We need the cross pieces that join the two side rails of a wheeled sensor carrier and hold down its floor sheets. Take the carrier's centreline at rail-top height as datum. The rails are steel tubes 75 mm high, with their inner faces 160 mm to either side and their tops at zero. The floor sheets lie flat across the rail tops. Their M5 screws come down at 70 and 135 mm on both sides of the centreline. Nothing may enter the rails, because fork tines go in there.  When the carrier rocks on two diagonal wheels, one piece may be twisted by 400 N·m. It lives outdoors in wet grass and mud. Six a year.

Twist is the main load, so I want a closed section: 45 x 45 x 3 tube in S235. Its shear stress is 400,000 / (2 × 42² × 3) = 38 MPa, far below what the steel bears. An open channel of the same wall would be much softer in twist.

The tube is sawn square to 320 mm, the gap between the rails, and welded at both ends with its top level with theirs. The floor then lies on one plane.

The 3 mm wall is thin for an M5 thread, and the inside can't be reached for a nut. So the top face gets four 7 mm holes at ±70 and ±135 mm for blind rivet nuts. Each is countersunk to 9 mm, so that the nut's head lies flush under the sheet. Until the nuts are set, the holes also let air out during welding. Powder coating follows on the welded frame.

With holes in its top face alone, the tube would hold the water that seeps in past the screws and nuts, and the bare inside would rust. So its underside has two 6 mm drain holes, at ±130 mm, through the bottom wall only.

CAD program (build123d, mm):

```python
"""Deck tie. The origin is the middle of the tube, 22.5 mm below the rails' tops; x runs across the carrier."""

from build123d import *

SIDES = (-1, 1)
RIVET_NUT = {5: (7, 9, 13, 8), 6: (9, 11, 15, 9)}  # shank, countersunk head, length, thread length
base_w = 620
tube_t, tube_r = 3, 4
rail_w = 150
post_w = 45
deck_screw_xs = (70, 135)
drain_d, drain_x = 6, 130
tie_l = base_w - 2 * rail_w


def tube_section(plane, width, height):
    with BuildSketch(plane) as section:
        RectangleRounded(width, height, tube_r)
        RectangleRounded(width - 2 * tube_t, height - 2 * tube_t, tube_r - tube_t, mode=Mode.SUBTRACT)
    return section.sketch


def rivet_nut_hole(thread):
    return RIVET_NUT[thread][0] / 2, RIVET_NUT[thread][1] / 2, tube_t, 90


with BuildPart() as tie:
    extrude(tube_section(Plane.YZ, post_w, post_w), amount=tie_l / 2, both=True)
    with Locations(*[(side * x, 0, post_w / 2) for x in deck_screw_xs for side in SIDES]):
        CounterSinkHole(*rivet_nut_hole(5))
    with Locations(*[(side * drain_x, 0, tube_t - post_w / 2) for side in SIDES]):
        Hole(drain_d / 2, tube_t)  # drains, through the bottom wall only

result = tie.part
```
